- Moving part of an air valve: opened by supply air, shut by a spring once pilot air fills the space behind it.
- Datum: the step in its brass guide, Z up. Above the step the bore is 10; below it is 8.6.
- Supply air: through four 3 mm side holes in the guide, centred at Z 0.2. They break through the step, so air reaches the whole shoulder even when the valve is shut.
- Seat: flat rubber ring with a 5 mm hole, face at Z -3.8 when free. The guide clamps its outer part down to Z -4.3.
- Upper stop: a rim 8.4 to 9.1 in diameter, at Z 8.9. Stroke 2.
- Spring: 5 outside, 14.6 free, 1.3 N/mm; its upper end bears at Z 12.5. It must press with 6 N when shut.
- Seal: a lip ring 10 x 7 x 2.1, rubbing with an estimated 1 to 2 N.
- Filtered air, 3 to 6 bar. The valve must open at 3 bar with the back vented.
- Number needed: 10,000 a year.

It has to slide easily in brass, so I choose acetal. Turning keeps parting lines away from the seal groove and the nose.

The body is 9.9 mm in diameter and 6.9 mm high: the stop at 8.9 mm less the 2 mm stroke. For 6 N the spring must be 4.6 mm shorter than free, so 10 mm long. Its foot therefore sits at Z 2.5, in a pocket 5.2 mm wide and 4.4 mm deep.

A nose of 6.8 mm covers the 5 mm hole and clears the 8.6 mm throat by 0.9 mm all round. It is 4.3 mm long, so it meets the rubber 0.5 mm before the body meets the step. It leaves a 42 mm² shoulder for the supply air. At 3 bar that lifts with 12.6 N, against 6 N of spring and up to 2 N of friction. A thicker nose would eat into this margin.

The lip ring's groove has a 7 mm root and is 2.5 mm wide, which gives the ring 0.4 mm of axial room.

The model, in OpenSCAD:

```openscad
// Piston.

$fn = 96;

PLAY = 0.1;
SQUEEZE = 0.8;  // what is left of the seat ring's height where the guide clamps it
HOUSING_H = 39;
CHAMBER_Z = 25.5;
BORE = 10;
STROKE = 2;
SEAT_RING_H = 2.5;
SEAT_SOCKET_L = 4.3;
BUSH_SPIGOT_L = SEAT_SOCKET_L - SQUEEZE * SEAT_RING_H;
BUSH_H = HOUSING_H - CHAMBER_Z;
BUSH_STEP_Z = 2;
STOP_H = 2.6;
PISTON_H = BUSH_H - BUSH_STEP_Z - STOP_H - STROKE;
PISTON_D = BORE - PLAY;
PISTON_GROOVE_Z = 2.6;
PISTON_ROOT_D = 7;
LIP_GROOVE_W = 2.5;
NOSE_D = 6.8;
NOSE_L = BUSH_STEP_Z + BUSH_SPIGOT_L;
SPRING_SEAT_D = 5.2;
SPRING_SINK = 4.4;
SPRING_LEAD_IN = 0.25;

LIP_HEEL_Z = PISTON_GROOVE_Z + LIP_GROOVE_W;
PISTON_OUT = [
    [NOSE_D / 2 - 0.2, -NOSE_L],
    [NOSE_D / 2, 0.2 - NOSE_L],
    [NOSE_D / 2, 0],
    [PISTON_D / 2 - 0.3, 0],
    [PISTON_D / 2, 0.3],
    [PISTON_D / 2, PISTON_GROOVE_Z],
    [PISTON_ROOT_D / 2, PISTON_GROOVE_Z],
    [PISTON_ROOT_D / 2, LIP_HEEL_Z],
    [PISTON_D / 2, LIP_HEEL_Z],
    [PISTON_D / 2, PISTON_H]
];
PISTON_IN = [
    [SPRING_SEAT_D / 2 + SPRING_LEAD_IN, PISTON_H],
    [SPRING_SEAT_D / 2, PISTON_H - SPRING_LEAD_IN],
    [SPRING_SEAT_D / 2, PISTON_H - SPRING_SINK],
    [0, PISTON_H - SPRING_SINK],
    [0, -NOSE_L]
];

rotate_extrude()
    polygon(concat(PISTON_OUT, PISTON_IN));
```
